When a lock is replaced in a running server rack, its cam screw must not drop into the equipment. The M6 screw already has a washer that cannot come off it. What's missing is a part that ties this washer to the cam, so that screw and cam come away together.

Datum is the cam's seating face. The cam is 4 mm thick, with a round hub of 9.5 mm radius; a 15 mm wide arm leaves the hub on one side. The washer, 17 mm across and 3 mm thick, lies on the cam. The screw's head is 10 mm across and must turn freely.

The cam seats on a shoulder 15 mm across, and a fixed ring lies 1.2 mm beyond the seating face. The part must not sit in the clamped joint. It carries only the pull that draws the cam off its square. We use 10,000 a year, indoors.

The screw's clamping force must not pass through a thin part that could settle, so this one goes round the joint. A ring lies on top of the washer, 17 mm outside and 12 mm inside, which leaves 1 mm round the screw's head.

Three tabs, 4 mm wide, run down past the hub and fold 1.4 mm under its rim. They stand at 70° either side of the arm and opposite it, where the hub's edge is free. The folded ends stop at 8.1 mm radius, 0.6 mm outside the shoulder, and take 0.4 mm of the 1.2 mm gap.

Stainless steel 304, 0.4 mm thick, bends by hand tool and needs no plating. The blank is pierced and cut in one die and its tabs are bent down. Their ends are folded only after fitting. Bends have an inside radius of one thickness.

The model, in FreeCAD:

```python
"""Screw keeper. A ring on the cam washer, clear of the screw's head, with its tabs folded round the cam's hub: the undone screw stays on the cam.."""

from math import hypot, sqrt

import FreeCAD as App
import Part
from FreeCAD import Vector

WASHER_D, WASHER_T = 17, 3
KEEPER_T, KEEPER_HOLE, KEEPER_TAB_W, KEEPER_LIP, KEEPER_TABS = 0.4, 12, 4, 1.4, (-70, 70, 180)  # keeps washer and screw on the cam
CAM_W = 19
CAM_T = 4
KEEPER_GRIP = CAM_T + WASHER_T

hub, top = CAM_W / 2, KEEPER_GRIP + KEEPER_T
tip = hub - KEEPER_LIP
origin, axis = Vector(0, 0, 0), Vector(0, 0, 1)

# The flat ring, with the roots of its tabs
# The disc is turned so that its seam lies inside a tab
disc = Part.makeCylinder(WASHER_D / 2, KEEPER_T, Vector(0, 0, KEEPER_GRIP)).rotated(origin, axis, 180)
root = Part.makeBox(hub, KEEPER_TAB_W, KEEPER_T, Vector(0, -KEEPER_TAB_W / 2, KEEPER_GRIP))
keeper = disc.multiFuse([root.rotated(origin, axis, angle) for angle in KEEPER_TABS]).removeSplitter()
corners = [
    e for e in keeper.Edges
    if abs(hypot(e.CenterOfMass.x, e.CenterOfMass.y) - WASHER_D / 2) < 0.01
]
keeper = keeper.makeFillet(KEEPER_T, corners)
keeper = keeper.cut(Part.makeCylinder(KEEPER_HOLE / 2, KEEPER_T + 2, Vector(0, 0, KEEPER_GRIP - 1)))


# A tab, folded down the side of the hub and under the cam
def point(x, z):
    return Vector(x, -KEEPER_TAB_W / 2, z)


def line(start, end):
    return Part.LineSegment(point(*start), point(*end)).toShape()


def arc(start, middle, end):
    return Part.Arc(point(*start), point(*middle), point(*end)).toShape()


outer, inner = 2 * KEEPER_T, KEEPER_T  # radii of the folds
high, low = top - outer, KEEPER_T  # heights of their centres
d_out, d_in = outer / sqrt(2), inner / sqrt(2)

profile = Part.Wire([
    line((tip, top), (hub, top)),
    arc((hub, top), (hub + d_out, high + d_out), (hub + outer, high)),
    line((hub + outer, high), (hub + outer, low)),
    arc((hub + outer, low), (hub + d_out, low - d_out), (hub, -KEEPER_T)),
    line((hub, -KEEPER_T), (tip, -KEEPER_T)),
    line((tip, -KEEPER_T), (tip, 0)),
    line((tip, 0), (hub, 0)),
    arc((hub, 0), (hub + d_in, low - d_in), (hub + inner, low)),
    line((hub + inner, low), (hub + inner, high)),
    arc((hub + inner, high), (hub + d_in, high + d_in), (hub, KEEPER_GRIP)),
    line((hub, KEEPER_GRIP), (tip, KEEPER_GRIP)),
    line((tip, KEEPER_GRIP), (tip, top)),
])
tab = Part.Face(profile).extrude(Vector(0, KEEPER_TAB_W, 0))
keeper = keeper.multiFuse([tab.rotated(origin, axis, angle) for angle in KEEPER_TABS]).removeSplitter()

result = keeper
Part.show(result)
```
